- Shuts the hatch under an oven's mains wiring bay and lets cooling air in. It comes off with a screwdriver.
- Datum, mm: x from the centreline, y back from the cabinet's front.
- Base plate above: hatch 196 wide (x ±98), y 26 to 326, R10 corners. Pilot holes for 3.5 mm tapping screws at x ±105, y 61 and 291. The base is painted.
- On the same underside: screw heads 6.6 across at (±100, 11), and rubber feet 20 across at x ±129, y 27 and 320. The feet hold the base 10.8 above the bench.
- Live terminals inside: everything at y under 45, a terminal block at (0, 177), a fuse holder at (36, 319).
- Air leaves the bay through slots high in its side walls.
- Fingers must not reach the wiring, and the cover must be earthed through its screws.
- It carries only itself. 400 a year.

A flat plate on the outside of the base is the simplest lid for a hatch, and it can be removed without tilting it past the wiring. It is laser-cut from 1.21 mm galvanised sheet. The zinc is left bare, so a toothed washer under each screw makes earth contact without any masking of paint.

The plate is 224 x 316 mm. It laps the hatch by 14 mm at the sides, which puts the screws 7 mm from both edges. At front and back the lap is only 8 mm: the front edge then lies at y 18, 3.7 mm clear of the screw heads there. The sides stay 7 mm clear of the feet.

Eight slots, 60 x 3 mm, let air in from the gap over the bench. They are too narrow for a finger. They sit at the left rear, x -85 to -25 and y 211 to 299, more than 25 mm from any live terminal, so a wire pushed straight up meets none.

CAD program (CadQuery, mm):

```python
"""Service cover. Shuts the hatch to the wiring bay. Air comes in by its slots and leaves through the side walls of the bay."""

import cadquery as cq

T = 1.21
CLEAR = 4
SIDES = (-1, 1)
HATCH, HATCH_Y, HATCH_LAP = (196, 300), 176, (14, 8)
HATCH_SCREWS = [(s * (HATCH[0] + HATCH_LAP[0]) / 2, HATCH_Y + k * 115) for s in SIDES for k in SIDES]

cover = (
    cq.Workplane("XY", origin=(0, HATCH_Y, 0))
    .box(*[side + 2 * lap for side, lap in zip(HATCH, HATCH_LAP)], T, centered=(True, True, False))
    .edges("|Z")
    .fillet(6)
    .faces(">Z")
    .workplane(origin=(0, 0, 0))
    .pushPoints(HATCH_SCREWS)
    .hole(CLEAR)
    .faces(">Z")
    .workplane(origin=(-55, 255, 0))
    .rarray(1, 12, 1, 8)
    .slot2D(60, 3)
    .cutThruAll()
)

result = cover
```
